- Keeps two ring magnets apart, above and below a steel disc that spins with the shaft of a levitated pump. The magnets hold the shaft up without contact.
- Datum: the disc's middle plane and axis; angles from +x.
- Disc: 72 mm across, 8 mm thick, 28,800 rpm. The magnets need 0.4 mm of air on each face.
- At a touchdown the disc's rim moves up to 0.35 mm along the axis, tilt included, and 0.3 mm sideways. It must touch nothing.
- Magnet yokes: flat steel faces, 95 mm across, in a 97 mm bore. Their outer poles cover the disc's rim.
- Four M5 screws on an 84 mm circle, at 100°, 170°, 290° and 340°, clamp the pile.
- Four lead liners, 6.4 mm thick, stand on the same circle at 45°, 135°, 225° and 315°. They are there before this part goes in from below, and the leads already hang out of them.
- Vacuum and nitrogen.
- Quantity: 400 a year.

The height is what matters: 8 + 2 × 0.4 = 8.8 mm. After a 0.35 mm touchdown only 0.05 mm is left between the disc's rim and the magnet, so both faces are ground after turning.

The ring is aluminium 6061-T6. A steel one would link the outer poles of the two magnets and lead part of their flux past the disc.

Its bore is 74 mm, which leaves 1 mm round the disc against a sideways shift of 0.3 mm. The outside matches the yokes at 95 mm. The wall of 10.5 mm takes the four 5.5 mm screw holes, so the clamping force passes straight through the ring and doesn't bend the yokes.

Closed holes would slip over the liners, but every lead that hangs out of them would first have to be threaded through. Four 7 mm slots therefore open to the rim: the leads are laid in from the side, and the ring slides up past the liners. Behind each slot 1.5 mm of metal remains, which keeps the ring in one piece.

CAD program (build123d, mm):

```python
"""Yoke spacer. z = 0 is its lower face, 4.4 mm below the disc's middle plane."""

from collections import namedtuple
from math import cos, radians, sin
from build123d import *

DOWN = (Align.CENTER, Align.CENTER, Align.MAX)
CLEAR = {3: 3.4, 4: 4.5, 5: 5.5, 6: 6.6, 8: 9, 16: 17}
Turned = namedtuple("Turned", "z h outside bore")


def steps(z, *lengths):
    """Points (r, z) of a stepped face, from z upward: each (diameter, where it ends)."""
    starts = [z] + [top for _, top in lengths]
    return [(d / 2, at) for (d, top), start in zip(lengths, starts) for at in (start, top)]


def turned(outside, bore=None):
    """A half section on its own origin, and the level z at which it stands in the pump."""
    z, top = outside[0][1], outside[-1][1]
    return Turned(z, top - z, *([(r, at - z) for r, at in side] for side in (outside, bore or steps(z, (0, top)))))


def ring(outer, inner, h, z=0):
    return turned(steps(z, (outer, z + h)), steps(z, (inner, z + h)))


def circle(pcd, n, start=0):
    return [(pcd / 2 * cos(a), pcd / 2 * sin(a)) for a in (radians(start + 360 * k / n) for k in range(n))]


def above(points, z):
    return [Pos(x, y, z) for x, y in points]


TIE_BOLTS = [circle(84, 1, a)[0] for a in (100, 170, 290, 340)]  # unevenly spaced, so that each yoke goes in one way only
DUCT_R = 42
DUCT_AS = range(45, 360, 90)
DUCT_SLOT = 7
DUCTS = [circle(2 * DUCT_R, 1, a)[0] for a in DUCT_AS]
AXIAL_GAP = 0.4
LOW_BEARING_Z = 88
YOKE_D = 95
YOKE_H = 18
DISC_D = 72
DISC_H = 8
DISC_Z = LOW_BEARING_Z - YOKE_H - AXIAL_GAP - DISC_H
YOKE_RING = ring(YOKE_D, DISC_D + 2, DISC_H + 2 * AXIAL_GAP, DISC_Z - AXIAL_GAP)


def section(piece, z=0):
    with BuildSketch(Plane.XZ.shift_origin((0, 0, z))) as half:
        Polygon(*piece.outside, *piece.bore[::-1], align=None)
    return half.sketch


def hole(places, d, depth):
    with Locations(*places):
        Cylinder(d / 2, depth, align=DOWN, mode=Mode.SUBTRACT)


def notches(r, h):
    """Ways for the leads, from a round end at r out through the rim."""
    with BuildSketch(mode=Mode.PRIVATE) as ways, PolarLocations(r, len(DUCTS), DUCT_AS[0]):
        SlotCenterPoint((DUCT_SLOT, 0), (0, 0), DUCT_SLOT)
    extrude(ways.sketch, h, mode=Mode.SUBTRACT)


def make_turned(piece, holes=(), d=0):
    with BuildPart() as part:
        revolve(section(piece), Axis.Z)
        if holes:
            hole(above(holes, piece.h), d, piece.h)
    return part.part


with BuildPart() as part:
    add(make_turned(YOKE_RING, TIE_BOLTS, CLEAR[5]))
    notches(DUCT_R, YOKE_RING.h)

result = part.part
```
